- Closes one end of an upright vacuum chamber and carries a central neck tube; one at the top, one at the bottom.
- Datum: the chamber body's end face, heights outward.
- Body: tube 203 outside, 196 bore, its mouth opened to 198 for a depth of 2.2.
- Neck: tube 154 outside, 150 bore, its end at height 3. The passage must stay 150 clear.
- Both joints are made vacuum tight from inside the chamber.
- Under the bottom plate, three lugs 50 wide and one 20 wide are welded on from radius 88 outward; a pump hangs from the neck.
- Loads: 1 bar outside, with 1.9 kN pushing the neck inward; 2 kN m of twist from the neck to the wide lugs if the pump seizes.
- Bakes at 150 °C. Needed: 80 a year.

One plate has to centre two tubes and pass the pump's twist from the neck to the lugs. I turn it from 304L, the same metal as its neighbours for welding: 206 across and 7 thick.

A spigot 197.7 across and 2 long drops into the body's 198 mouth. On the other side a socket of 154.3, 4 deep, takes the neck. Both have 0.3 play, so the parts locate each other before welding. The 150 hole runs flush with the neck's bore and lets the torch in.

Under the socket 3 mm of plate and the 2 mm spigot remain, 5 in all. There, 2 kN m gives a shear of 2,000,000/(2π x 77² x 5) = 11 MPa. The neck's 1.9 kN acts over a ring only 21 mm wide, so it bends the plate little. The outer rim has a 0.5 chamfer.

The part in CadQuery (millimetres):

```python
"""End plate."""

import cadquery as cq

CF160_TUBE, CF160_WALL = 154, 2
WELD_PLAY = 0.3
EDGE = 0.5
SHELL_D = 203
SHELL_WALL = 3.5
SHELL_BORE = SHELL_D - 2 * SHELL_WALL
PLATE_D = 206
PLATE_T = 7
PLATE_SPIGOT, PLATE_SOCKET = 2, 4
REGISTER_D = SHELL_BORE + 2


def tube_bore(tube, wall):
    return tube - 2 * wall


result = (
    cq.Workplane("XY")
    .circle(PLATE_D / 2)
    .extrude(PLATE_T)
    .faces(">Z")
    .edges()
    .chamfer(EDGE)
    .faces("<Z")
    .workplane()
    .circle((REGISTER_D - WELD_PLAY) / 2)
    .extrude(PLATE_SPIGOT)
    .faces(">Z")
    .workplane()
    .cboreHole(tube_bore(CF160_TUBE, CF160_WALL), CF160_TUBE + WELD_PLAY, PLATE_SOCKET)
)
```
